A rope in a sheath holds up the inner barrier of a wheelchair lift. Where the sheath ends, in the head of a post, a threaded cable adjuster takes its thrust and sets the rope's length. Design the anchor for that adjuster.

From the rope's axis:

- the post head's inner wall, 4 mm S355, is 8.5 mm away and parallel to the axis;
- a side wall stands 12.5 mm away, and the bend between the two walls has an inside radius of 4 mm;
- the adjuster has an M8 thread and a lock nut.

The sheath pushes along the axis with up to 3.6 kN when someone leans on the barrier. The anchor cannot be reached from behind once the post is built. Rain and salt get in. Two per lift, 4,000 a year.

There is no access behind the wall for a nut, so I weld a small block to it and tap the thread in the block itself. S235 welds easily and is strong enough here.

The blank is laser cut from 10 mm plate, bevelled along one edge of the foot, tapped M8 and tumbled. It is painted with the post. The 10 mm thickness gives the adjuster ten millimetres of thread, and the lock nut tightens against the block's face.

The foot lies 8.5 mm from the thread's axis, so the rope runs at the right distance from the wall. The block is 16 mm wide: its edge stops 8 mm from the axis, and the corner's bend starts at 8.5 mm, so the foot sits flat.

The thrust tips the block with 3.6 kN × 8.5 mm = 31 N·m. The welds at the two ends of the foot work 8.5 mm apart, so each takes about 3.6 kN. At the end away from the lock nut, a 4 mm fillet 16 mm long carries that at about 90 MPa, with its share of the thrust included. The free corners are rounded to 4 mm.

On the lock nut's side such a fillet would be in the way. The nut is 13 mm across flats, so its corners come within 1 mm of the wall, while the fillet would climb 4 mm up the block's face: the nut could not seat. So the foot's edge on that side has a 3 mm × 45° bevel, welded full and dressed flush with the face. The bevel comes within 1.5 mm of the thread, so the tap is run through again after welding. The middle of that weld lies 8.5 mm from the foot's other end, so it pulls with 3.6 kN. On a throat of 2.1 mm, 16 mm long, and with half the thrust, that makes about 120 MPa, where a weld on S235 may bear about 200 MPa.

The part in CadQuery (millimetres):

```python
"""Adjuster block."""

import cadquery as cq

POST_T = 4
ADJUSTER = (-40, -4.5)
BEVEL = 3  # its weld is dressed flush, so that the lock nut seats on the face

top = POST_T - ADJUSTER[1]

result = (
    cq.Workplane("YZ")
    .polyline([(-8, top), (-8, -9), (8, -9), (8, top)])
    .close()
    .moveTo(0, 0)
    .circle(8 / 2)  # M8
    .extrude(5, both=True)
    .edges("|X and <Z")
    .fillet(4)
    .edges(">X and >Z")
    .chamfer(BEVEL)
)
```
